Cooling water enters and leaves a pump's jacket through two threaded sockets. Both are the same piece, so plan for 1,200 a year.

The jacket is 3 mm mild steel sheet with a 26 mm hole for each socket. Behind the sheet is a 19 mm gap, through which the water flows, and then the tank's wall. The socket goes on from outside and stays for good, without a leak. The customer then screws in an ordinary male G1/2 fitting with sealing tape, and may do so several times over the years.

Water is at most 25 °C on entry. Normal flow is 2 L/min to an open drain, but if someone shuts the outlet the full 4 bar stands in the jacket. The socket should find its own place in the hole, and must not narrow the gap behind.

I turn the socket from S235 bar, because it is round throughout and has to weld to mild steel sheet.

A 25.6 mm spigot drops into the 26 mm hole and centres the piece for the welder. It is 3 mm long, as thick as the sheet, so it ends flush and leaves the whole 19 mm gap to the water.

Outside, a 36 mm foot laps 5 mm over the hole's edge all round. Its rim is 1 mm high and takes the weld; a 2.5 mm radius leads up to the 30 mm body.

The body stands 12 mm proud. With the spigot, that gives 15 mm of G1/2 thread, about eight turns. The body leaves 4.5 mm of steel round the thread for tightening a fitting.

Pressure asks little. Water gets past the loose spigot and under the foot as far as the weld, so 4 bar on the full 36 mm pushes with π/4 x 36² x 0.4 = 407 N against the weld.

The model, in FreeCAD:

```python
"""Water socket."""

import FreeCAD as App
import Part
from FreeCAD import Vector

G1_2 = (20.955, 1.814)
SOCKET_LIP, SOCKET_CHAMFER = 1, 1
WATER_SPIGOT = 26
SOCKET_THREAD, SPIGOT_PLAY = 16, 0.4
JACKET_T = 3
WATER_SOCKET_D = 30
WATER_FOOT = 36
WATER_SOCKET_L = 12


def half_section(*points):
    """(radius, z) corners of a turned piece."""
    corners = [Vector(u, 0, v) for u, v in points]
    return Part.Face(Part.makePolygon(corners + corners[:1]))


d = WATER_SOCKET_D
foot = WATER_FOOT
length = WATER_SOCKET_L
hole = WATER_SPIGOT
sunk = JACKET_T
thread = G1_2

r, spigot = d / 2, (hole - SPIGOT_PLAY) / 2
socket = half_section((0, -sunk), (spigot - 0.5, -sunk), (spigot, 0.5 - sunk), (spigot, 0), (foot / 2, 0), (foot / 2, SOCKET_LIP),
                      (r, SOCKET_LIP), (r, length - SOCKET_CHAMFER), (r - SOCKET_CHAMFER, length), (0, length)).revolve(
                          Vector(0, 0, 0), Vector(0, 0, 1), 360)

# round the corner between the foot and the barrel
corner = [e for e in socket.Edges
          if isinstance(e.Curve, Part.Circle)
          and abs(e.Curve.Radius - r) < 1e-4
          and abs(e.Curve.Center.z - SOCKET_LIP) < 1e-4]
socket = socket.makeFillet((foot - d - SOCKET_LIP) / 2, corner)

# the thread runs right through
socket = socket.cut(Part.makeCylinder(thread[0] / 2, SOCKET_THREAD, Vector(0, 0, length - SOCKET_THREAD)))

result = socket
Part.show(result)
```
